A puck feeder stands on a single post on a slotted deck. This piece joins the post to the deck.

Datum: the post's axis, on the deck's surface.
- The post is a 25 x 25 mm extruded profile, used as it comes, with an M5 thread up its core. Its lower end stands 5.5 mm above the deck.
- The deck's slot runs left to right, 7.5 mm behind the axis, and takes M4 nuts. The screws are driven from above, beside the post.
- The foot lies flat on the deck.
- When the feeder jams, its cylinder pushes the post forward, away from the slot, with 121 N at 160 mm above the deck.
- The post may not turn, or the feeder would miss the belt.

Indoor use. 60 a year.

One M5 screw up the middle holds the post down but doesn't stop it turning. So I let the post into a channel, 25.3 wide and 2.5 deep, milled across the foot. Its walls hold the post square, and 0.3 mm of play takes the profile as extruded.

The foot is 6061 flat bar, 70 x 30 x 8. Under the channel 5.5 mm remain, enough for the M5 countersink of 2.9 mm, so the head lies flush and the foot sits flat.

The jam gives 121 x 160 = 19.4 N·m, tipping over the front edge. That edge is 15 mm in front of the axis and the slot is 7.5 behind, a lever of 22.5 mm, so the two M4 screws pull about 430 N each. They stand 25 mm to either side, where a driver passes the post. The post's own screw pulls 121 x 154.5 / 12.5 = 1,500 N, which an M5 takes.

The model, in CadQuery:

```python
"""Feeder foot."""

import cadquery as cq

CLEAR = {3: 3.4, 4: 4.5, 5: 5.5}
CSINK = {3: 6.8, 4: 9.0, 5: 11.3}
PLANKS = 4
SLOT_PITCH = 50
SLOT = [SLOT_PITCH / 2 + i * SLOT_PITCH for i in range(2 * PLANKS)]
BAR = 25
FEED_POST_Y, FEED_FOOT_L, FEED_FOOT_W, FEED_FOOT_T, FEED_FOOT_SCREWS = 167.5, 70, 30, 8, 25
HOUSING_W, HOUSING_H = BAR + 0.3, 2.5  # the post, as extruded, is let into the foot, so that it can't turn

foot = (
    cq.Workplane("XY")
    .box(FEED_FOOT_L, FEED_FOOT_W, FEED_FOOT_T, centered=(True, True, False))
    .faces(">Z")
    .workplane(origin=(0, 0, 0))
    .rect(HOUSING_W, FEED_FOOT_W)
    .cutBlind(-HOUSING_H)
    .faces("<Z")
    .workplane(origin=(0, 0, 0))
    .cskHole(CLEAR[5], CSINK[5], 90)
    .faces(">Z")
    .workplane(origin=(0, 0, 0))
    .pushPoints([(x, SLOT[3] - FEED_POST_Y) for x in (-FEED_FOOT_SCREWS, FEED_FOOT_SCREWS)])
    .hole(CLEAR[4])
)

result = foot
```
